- The fixed core of a small outrunner motor: it holds the stator outside, two bearings inside, and bolts to the craft.
- Datum: mounting face and motor axis.
- Four M2 screws from below on a 9 mm circle, reaching 2.5 above the face.
- Stator: 5 mm bore, bonded on, from 4.6 to 8.6. Its windings hang down to 3.65.
- Bearings: 1.5 × 4 × 2 mm, outer faces at 0 and 9.7. Washers 2.3 across run against their inner rings.
- A bell 14 across turns round the stator, its mouth at 3.8.
- Three 0.9 mm leads leave sideways, midway between two screws.
- Load: 0.9 N thrust, 7 mN m peak torque, up to 47,000 rpm. The motor gives off about 2 W of heat in a hover, and up to 6 W at full throttle on a full pack.
- Output: 12,000 a year.

At 47,000 rpm the two bearings must be in line, but their seats open at opposite ends with a narrower bore between. So the tube, the bore and the upper seat are turned in one chucking; then the finished tube is held in a collet that runs true within 0.01 mm, and the lower seat and the mounting face are turned. Aluminium 6061 is light, conducts the stator's heat and takes M2 threads.

The seats are 3.99 mm for a press fit on 4 mm bearings, 2 mm deep, each against the shoulder of a 3.3 mm bore. The tube is 4.96 mm outside, which leaves 0.02 mm a side for adhesive and 0.485 mm of wall round the bearing. A ledge 5.8 mm across stops the stator at 4.6 mm.

Peak torque puts 7/2.5 = 2.8 N on some 60 mm² of bond, which is little. The foot is milled to four lugs, 4 mm wide and 2.5 mm thick. They give the screws their full thread and stay 1.15 mm under the windings, and the leads leave between them. The part is anodised red with both seats plugged, as the film would close them by up to 0.01 mm and double the press.

CAD program (CadQuery, mm):

```python
"""Motor base."""

import math

import cadquery as cq

M2 = 2
MOTOR_PCD = 9
BASE_T, BASE_LUG, BASE_FILLET = 2.5, 4, 1.6
TUBE_D, TUBE_H, TUBE_BORE, LEDGE_D = 5, 9.7, 3.3, 5.8
BEARING_D = 4
BEARING_W = 2
STATOR_Z = 4.6
BEARING_PRESS = 0.01
GLUE = 0.02

tube, seat = TUBE_D / 2 - GLUE, (BEARING_D - BEARING_PRESS) / 2

cross = (
    cq.Workplane("XY")
    .slot2D(MOTOR_PCD + BASE_LUG, BASE_LUG, 45)
    .extrude(BASE_T)
    .union(cq.Workplane("XY").slot2D(MOTOR_PCD + BASE_LUG, BASE_LUG, -45).extrude(BASE_T))
    .edges("|Z")
    .filter(lambda e: math.hypot(e.Center().x, e.Center().y) < MOTOR_PCD / 2)
    .fillet(BASE_FILLET)
)

post = (
    cq.Workplane("XZ")
    .polyline([
        (0, BASE_T),
        (LEDGE_D / 2, BASE_T),
        (LEDGE_D / 2, STATOR_Z),
        (tube, STATOR_Z),
        (tube, TUBE_H - 0.1),
        (tube - 0.1, TUBE_H),
        (0, TUBE_H),
    ])
    .close()
    .revolve(360, (0, 0, 0), (0, 1, 0))
)

base = (
    cross.union(post)
    .faces(">Z").workplane(origin=(0, 0, 0))
    .cboreHole(TUBE_BORE, 2 * seat, BEARING_W)
    .faces("<Z").workplane(origin=(0, 0, 0))
    .cboreHole(TUBE_BORE, 2 * seat, BEARING_W)
    .faces("<Z or >Z").edges("%CIRCLE")
    .filter(lambda e: e.IsClosed() and abs(e.radius() - seat) < 0.01)
    .chamfer(0.1)
    .faces("<Z").workplane(origin=(0, 0, 0))
    .polarArray(MOTOR_PCD / 2, 45, 360, 4)
    .hole(M2)
)

result = base
```
